A servo's output turns in two ball bearings, and heights count from the underside of the lower one (6×13×5); the upper (8×16×5) starts at 22.3. A 12-tooth pinion of module 0.7, shift +0.3, drives it at up to 2.94 N m from 15.75 mm away, with teeth from 10.85 to 16.55; on that same axis turn a 22.1 wheel from there to 19.55 and a 21.96 wheel from 5.75 to 7.25, and the walls leave 12.6 mm of radius. The top ends at 34.1 with the common 8 mm, 15-tooth spline and an M4 thread, and sees 245 N sideways at 35.9; a 3 mm stop pin must hang at 8 mm radius and take 367 N, and the foot, at −1.6, turns a sensor's 2.8 mm wide, 2.1 mm deep-reaching tongue that lies 0.6 off centre toward that pin, all 5,000 times a year.

The centres give 33 teeth, shifted −0.3. The wheel is 24.08 mm across, which just clears the walls, and 5.5 wide. It ends 0.8 mm below the 22.1 wheel and meshes over 4.9 mm. Stall puts 255 N on the teeth, about 220 MPa, so they are hobbed in 16MnCr5 and case-hardened.

Wheel and shaft are one piece, with no joint to work loose. The shoulders are 8 mm below the wheel and 8.8 above, and pass the neighbouring wheels by 0.77 and 0.3 mm. Both bearing journals are ground.

The spline is 15 round-bottomed grooves milled into the full shaft. Its 6.6 mm root round the M4 hole carries 60 MPa in shear at stall, and this end stays soft for the thread. The slot in the foot is 2.8 wide and 2.4 deep. The stop pin's hole goes 4 mm into the wheel's underside, and both are milled in one set-up, which keeps their angle true.

The model, in CadQuery:

```python
"""Output gear. One piece with its shaft: slotted foot, lower journal, wheel, upper journal and spline.

It stands on its foot at z = 0, 1.6 below the lower bearing's underside.
DECK, HEIGHT, HORN_TOP and the names that end in _Z count from the servo's underside instead.
"""

import math
import cadquery as cq


class Teeth:
    def __init__(self, module, count, shift, thinned, pressure_angle=20):
        self.module = module
        self.count = count
        self.shift = shift
        self.thinned = thinned
        self.pressure_angle = pressure_angle


HEIGHT = 56
LEAD_IN = 0.3
BOSS_ROOF = 1.6
DECK = 32.4  # top of the gear deck
SLOW = 0.025
OUTPUT_WHEEL = Teeth(0.7, 33, -0.3, SLOW)
EDGE = 0.15
END_PLAY = 0.1
PIN_D = 3
OUTPUT_FLOAT = 0.2
FACE_GAP = 0.8  # between gears that overlap and turn at different speeds; 0.4 is left when both float toward each other
BUSH_L = 2.5
WHEEL_1_W = 1.5
WHEEL_2_W = 2
OUTPUT_WHEEL_W = 5.5
PINION_1_W = WHEEL_2_W + 2 * FACE_GAP - END_PLAY
PINION_3_W = 5.7
DECK_BUSH_Z = DECK + 0.35 - BUSH_L
GEAR_1_Z = DECK_BUSH_Z + BUSH_L + END_PLAY
GEAR_3_Z = GEAR_1_Z + WHEEL_1_W + PINION_1_W + END_PLAY
WHEEL_3_Z = GEAR_3_Z + PINION_3_W
OUTPUT_WHEEL_Z = WHEEL_3_Z - FACE_GAP - OUTPUT_WHEEL_W
UPPER_BEARING, LOWER_BEARING = (8, 16, 5), (6, 13, 5)  # 688 and 686, static ratings 590 and 440 N; a stall through one link gives them 500 and 260 N at most
UPPER_BEARING_Z, LOWER_BEARING_Z = HEIGHT - BOSS_ROOF - UPPER_BEARING[2], DECK - LEAD_IN - LOWER_BEARING[2]
UPPER_SHOULDER_D, LOWER_SHOULDER_D, SHOULDER_R, SHAFT_FOOT = 8.8, 8, 0.5, 1.6  # the foot stands out below the lower bearing
OUTPUT_Z = LOWER_BEARING_Z - SHAFT_FOOT
STOP_PIN_R = 8
STOP_HOLE_L = 4
DRIVE_W, DRIVE_H, DRIVE_OFFSET = 2.8, 2.4, 0.6  # tongue and slot lie off centre, so that they meet one way round only
HORN_TOP = 63
HORN_WEB = 1.8
HORN_THREAD = 4
HORN_THREAD_L = 7.5
SHAFT_L = HORN_TOP - HORN_WEB - OUTPUT_Z
SPLINE_D, SPLINE_ROOT_D, SPLINE_TEETH, SPLINE_L = 7.95, 6.6, 15, 4.6  # the 8 mm, 15-tooth spline of giant servos: shallow grooves in the full shaft
GROOVE_R = 0.5
GROOVE_FLARE = 15
WHEEL_FROM, WHEEL_TO = OUTPUT_WHEEL_Z - OUTPUT_Z, OUTPUT_WHEEL_Z - OUTPUT_Z + OUTPUT_WHEEL_W  # along the shaft, from its foot
LOWER_JOURNAL_TO, UPPER_JOURNAL_FROM = SHAFT_FOOT + LOWER_BEARING[2], UPPER_BEARING_Z - OUTPUT_FLOAT - OUTPUT_Z
UPPER_JOURNAL_TO = UPPER_JOURNAL_FROM + OUTPUT_FLOAT + UPPER_BEARING[2] + LEAD_IN
SPLINE_STEP = 360 / SPLINE_TEETH  # degrees from groove to groove


def polar(radius, degrees):
    return radius * math.cos(math.radians(degrees)), radius * math.sin(math.radians(degrees))


def circle_at(body, radius, z):
    return [e for e in body.edges("%CIRCLE").vals() if abs(e.radius() - radius) < 0.01 and abs(e.Center().z - z) < 0.01]


def tip_d(teeth):
    return teeth.module * (teeth.count + 2 + 2 * teeth.shift)


def root_d(teeth):
    return teeth.module * (teeth.count - 2.5 + 2 * teeth.shift)


def base_d(teeth):
    return teeth.module * teeth.count * math.cos(math.radians(teeth.pressure_angle))


def half_tooth(teeth, radius):
    """Half the angle of an involute tooth at that radius, in degrees."""
    def involute(r):
        pressure = math.acos(min(base_d(teeth) / 2 / r, 1))
        return math.tan(pressure) - pressure

    pitch_r = teeth.module * teeth.count / 2
    thick = teeth.module * (math.pi / 2 + 2 * teeth.shift * math.tan(math.radians(teeth.pressure_angle))) - teeth.thinned
    return math.degrees(thick / 2 / pitch_r + involute(pitch_r) - involute(radius))


def tooth_gaps(teeth, width, z=0):
    """All the gaps of a gear, from height z up; one tooth points along +x."""
    root, out = root_d(teeth) / 2, tip_d(teeth) / 2 + 0.15 * teeth.module
    start = max(root, base_d(teeth) / 2)
    radii = [start + (out - start) * k for k in (0, 0.12, 0.35, 0.65, 1)]
    half_gap = [180 / teeth.count - half_tooth(teeth, r) for r in radii]
    left = [polar(r, a) for r, a in zip(radii, half_gap)]
    right = [polar(r, -a) for r, a in zip(radii, half_gap)]
    gap = (
        cq.Workplane("XY")
        .moveTo(*polar(root, -half_gap[0]))
        .threePointArc((root, 0), polar(root, half_gap[0]))
    )
    if start > root:
        gap = gap.lineTo(*left[0])
    gap = (
        gap.spline(left[1:], includeCurrent=True)
        .threePointArc((out, 0), right[-1])
        .spline(right[-2::-1], includeCurrent=True)
        .close()
        .extrude(width)
        .val()
    )
    return (
        cq.Workplane("XY", origin=(0, 0, z))
        .polarArray(0, 180 / teeth.count, 360, teeth.count)
        .eachpoint(lambda loc: gap.moved(loc), True)
    )


def groove_flank():
    """One side of a spline groove that lies on +x: its root, where the root's round ends, and a point beyond the shaft."""
    centre = SPLINE_ROOT_D / 2 + GROOVE_R
    x, y = polar(GROOVE_R, 90 + GROOVE_FLARE)
    run, rise = polar(GROOVE_R, GROOVE_FLARE)
    return (SPLINE_ROOT_D / 2, 0), (centre + x, y), (centre + x + run, y + rise)


tip, spline, lower, upper = tip_d(OUTPUT_WHEEL) / 2, SPLINE_D / 2, LOWER_BEARING[0] / 2, UPPER_BEARING[0] / 2
under, over = LOWER_SHOULDER_D / 2, UPPER_SHOULDER_D / 2
root, start, end = groove_flank()
groove = (
    cq.Workplane("XY")
    .moveTo(*start)
    .threePointArc(root, (start[0], -start[1]))
    .lineTo(end[0], -end[1])
    .lineTo(*end)
    .close()
    .extrude(-SPLINE_L)
    .val()
)
grooves = (
    cq.Workplane("XY", origin=(0, 0, SHAFT_L))
    .polarArray(0, SPLINE_STEP / 2, 360, SPLINE_TEETH)
    .eachpoint(lambda loc: groove.moved(loc), True)
)
slot = cq.Workplane("XY", origin=(DRIVE_OFFSET, 0, 0)).box(DRIVE_W, LOWER_BEARING[0], DRIVE_H, centered=(True, True, False))

gear = (
    cq.Workplane("XZ")
    .polyline([(0, 0), (lower - LEAD_IN, 0), (lower, LEAD_IN), (lower, LOWER_JOURNAL_TO), (under, LOWER_JOURNAL_TO), (under, WHEEL_FROM),
               (tip - LEAD_IN, WHEEL_FROM), (tip, WHEEL_FROM + LEAD_IN), (tip, WHEEL_TO - LEAD_IN), (tip - LEAD_IN, WHEEL_TO), (over, WHEEL_TO),
               (over, UPPER_JOURNAL_FROM), (upper, UPPER_JOURNAL_FROM), (upper, UPPER_JOURNAL_TO), (spline, UPPER_JOURNAL_TO + LEAD_IN),
               (spline, SHAFT_L - LEAD_IN), (spline - LEAD_IN, SHAFT_L), (0, SHAFT_L)])
    .close()
    .revolve(360, (0, 0, 0), (0, 1, 0))
)
gear = gear.newObject(circle_at(gear, under, WHEEL_FROM) + circle_at(gear, over, WHEEL_TO)).fillet(SHOULDER_R)
gear = gear.cut(tooth_gaps(OUTPUT_WHEEL, OUTPUT_WHEEL_W, WHEEL_FROM)).cut(grooves).cut(slot)
gear = (
    gear.copyWorkplane(cq.Workplane("XY", origin=(0, 0, SHAFT_L)))
    .hole(HORN_THREAD, HORN_THREAD_L)
    .copyWorkplane(cq.Workplane(cq.Plane((STOP_PIN_R, 0, WHEEL_FROM), (1, 0, 0), (0, 0, -1))))
    .cskHole(PIN_D, PIN_D + 2 * EDGE, 90, STOP_HOLE_L)
)

result = gear
```
